On a taping machine, cover film unwinds from a roll on a fixed, horizontal steel axle of 12.8 mm diameter, and this part centres the front of the roll's core and presses the roll back against its brake. Taking the front face of a clear side disc as datum, the disc is 3 mm thick with a 76.3 mm bore, and behind it comes the core, with a 76.2 mm bore and a width of 5.3 mm or more, which a plug enters 2.5 mm from the rear. A coil spring, 22.4 mm inside and 26 mm outside, pushes from the front with 11 N and stands still while the part turns with the roll at up to 31 rpm, carrying about 12 N, half the weight of a PET roll 200 mm across and 70 mm wide; it runs dry indoors, is taken off by hand at each roll change, and 200 are needed a year.

This part has to centre the core, pass on the spring's push and turn on a bare axle. Acetal does the last without grease: 12 N on a 12.8 mm axle over some 17 mm of bore is only 0.05 MPa. At 200 a year a mould would not pay, so it is turned from rod.

The 76 mm plug is 5.5 mm long. It passes through the 3 mm disc and enters the core by 2.5 mm. With the same depth from the rear, the two plugs take up 5 mm and do not meet even in the narrowest core.

An 80 mm flange, 6 mm thick, overlaps the disc's bore by about 1.9 mm all round and so clamps the disc against the core. In front, a 22 mm spigot, 8 mm long, centres the spring. The 13 mm bore leaves 0.2 mm of play, and its 1 mm chamfers help it on to the axle.

The model, in CadQuery:

```python
"""Film retainer. Its plug reaches through the front clear disc into the film's core."""

import cadquery as cq

CLEAR_DISC_T = 3
CORE_PLUG_D, CORE_PLUG_L = 76, CLEAR_DISC_T + 2.5  # one from each side centres a core of any width
REEL_BORE = 13
SPIGOT_D = 22
SPIGOT_L = 8
FILM_FLANGE_D = 80
FLANGE_T = 6

disc = (
    cq.Workplane("XY")
    .circle(FILM_FLANGE_D / 2)
    .extrude(FLANGE_T)
    .faces(">Z")
    .workplane()
    .circle(SPIGOT_D / 2)
    .extrude(SPIGOT_L)
    .faces("<Z")
    .workplane()
    .circle(CORE_PLUG_D / 2)
    .extrude(CORE_PLUG_L)
)

# both ends chamfered, then the bore with its lead-ins
disc = disc.faces("<Z or >Z").edges().chamfer(0.5)
disc = disc.faces(">Z").workplane().hole(REEL_BORE)
disc = disc.faces("<Z or >Z").edges(cq.selectors.RadiusNthSelector(0)).chamfer(1)

result = disc
```
